This pinion swings a robot's tail arm and protects the drive from a hand that forces the tail. Measure x along its axis from the arm's mid-plane.

- Arm: a sector of a 50-tooth wheel, module 1, profile shift -0.3, 6 mm wide, with its centre 30 mm away. The ratio is 5:1.
- Chassis: two bearing walls, at x = -6.1 to -3.6 with a 5.2 mm hole, and at x = 3.6 to 6.1 with a 16.2 mm hole. Another wall stands at x = 18.5.
- Drive: a hub on the motor's shaft reaches from x = 6.5 to 18.3. Its disc, at x = 16.8 to 18.3, is 13.5 mm across and has six notches, 3.2 mm wide at the floor and 0.45 mm deep, with 45° flanks.

The pinion must follow the hub up to 0.12 N·m and slip at about 0.16. It turns at up to 25 rpm, greased, indoors. We build 20,000 a year.

Gear, bearings and clutch spring can be one piece if the material slides well and springs back, so I mould it in acetal.

The ten teeth have a profile shift of +0.3, which reduces undercut and keeps the centre distance at 30 mm. They are 7.3 mm long and overlap the sector on both sides. At slip they carry 160 / 5 = 32 N. A 5 mm journal runs in one wall and a 16 mm disc in the other.

From the disc three fingers, 1.8 mm thick and 12 mm long, reach over the hub. Lifting one by 0.45 mm takes about 3 × 2800 × 2.2 × 0.45 / 11.3³ = 6 N and strains it by about 1%. Three fingers at a radius of 6.5 mm give 0.12 N·m before friction, and about 0.16 with it; this is to be tested. A 2.4 mm bore runs through teeth and disc.

CAD program (CadQuery, mm):

```python
"""Tail pinion. Runs in the chassis on its journal and on the disc that carries the clutch's fingers.
Its axis is drawn along z: the brief's x, and the sizes named X below, are z here, with z = 0 in the arm's mid-plane."""

import math
import cadquery as cq

DRAFT = 0.6
TAIL_MODULE = 1
TAIL_STAGE = (10, 50)
PRESSURE_ANGLE, SHIFT, ADDENDUM, DEDENDUM, BACKLASH = 20, 0.3, 1, 1.25, 0.2
TAIL_PINION_X, JOURNAL_D, TAIL_PINION_BORE = (-3.3, 4), 5, 2.4
CLUTCH_D = 16
FINGERS = 3
FINGER_X = (6.3, 18.3)
FINGER_T = 1.8
FINGER_W = 3.2
SEAT_T = 2.5
CHANNEL_X = 3.6  # half of the tail arm's room
UP = (0, 0, 1)


def slope(length, degrees=DRAFT):
    return length * math.tan(math.radians(degrees))


def post(tip, way, d, length):
    """A drafted boss that widens from its tip toward its root."""
    return cq.Solid.makeCone(d / 2, d / 2 + slope(length), length, cq.Vector(*tip), cq.Vector(*way))


def teeth(plane, module, count, shift, turn=0.0):
    """The outline of an involute wheel; a tooth points along x until it is turned."""
    alpha, pitch_r = math.radians(PRESSURE_ANGLE), module * count / 2
    base_r, tip_r, root_r = pitch_r * math.cos(alpha), pitch_r + module * (ADDENDUM + shift), pitch_r - module * (DEDENDUM - shift)

    def involute(r):
        a = math.acos(min(base_r / r, 1))
        return math.tan(a) - a

    def half(r):
        return math.degrees((math.pi / 2 + 2 * shift * math.tan(alpha) - BACKLASH / 2) / count + involute(pitch_r) - involute(r))

    def spot(r, angle):
        return r * math.cos(math.radians(angle)), r * math.sin(math.radians(angle))

    low, step = max(base_r, root_r), 360 / count
    mid = (low + tip_r) / 2
    outline = plane.moveTo(*spot(root_r, turn - half(low)))
    for k in range(count):
        middle = turn + step * k
        if root_r < base_r:
            outline = outline.lineTo(*spot(low, middle - half(low)))
        outline = (
            outline.threePointArc(spot(mid, middle - half(mid)), spot(tip_r, middle - half(tip_r)))
            .threePointArc(spot(tip_r, middle), spot(tip_r, middle + half(tip_r)))
            .threePointArc(spot(mid, middle + half(mid)), spot(low, middle + half(low)))
        )
        if root_r < base_r:
            outline = outline.lineTo(*spot(root_r, middle + half(low)))
        outline = outline.threePointArc(spot(root_r, middle + step / 2), spot(root_r, middle + step - half(low)))
    return outline.close()


def finger_flanks(inner_r, z):
    """The wedge of 2 x 45 degrees that bounds a clutch finger on +x."""
    apex = math.sqrt(inner_r**2 - (FINGER_W / 2) ** 2) - FINGER_W / 2
    corners = [(apex, 0, z), (apex + CLUTCH_D / 2, -CLUTCH_D / 2, z), (apex + CLUTCH_D / 2, CLUTCH_D / 2, z)]
    return cq.Wire.makePolygon([cq.Vector(*p) for p in corners], close=True)


def clutch_finger():
    (root, tip), outer, inner = FINGER_X, CLUTCH_D / 2, CLUTCH_D / 2 - FINGER_T
    thinned = slope(tip - root)
    wedge = cq.Solid.makeLoft([finger_flanks(inner, root), finger_flanks(inner + 1.5 * thinned, tip)], True)
    return (
        cq.Workplane("XZ")
        .polyline([(inner, root), (outer, root), (outer - thinned, tip), (inner + thinned, tip)])
        .close()
        .revolve(360, (0, 0, 0), (0, 1, 0))
        .intersect(cq.Workplane(obj=wedge))
    )


(start, end), foot = TAIL_PINION_X, -CHANNEL_X - SEAT_T
pinion = teeth(cq.Workplane("XY", origin=(0, 0, start)), TAIL_MODULE, TAIL_STAGE[0], SHIFT, 180 / TAIL_STAGE[0]).extrude(end - start)
pinion = pinion.union(cq.Workplane("XY", origin=(0, 0, foot)).circle(JOURNAL_D / 2).extrude(start - foot))
pinion = pinion.union(cq.Workplane("XY", origin=(0, 0, end)).circle(CLUTCH_D / 2).extrude(FINGER_X[0] - end))
finger = clutch_finger()
for k in range(FINGERS):
    pinion = pinion.union(finger.rotate((0, 0, 0), UP, 360 / FINGERS * k))
pinion = pinion.cut(cq.Workplane(obj=post((0, 0, foot), UP, TAIL_PINION_BORE, FINGER_X[0] - foot)))

result = pinion
```
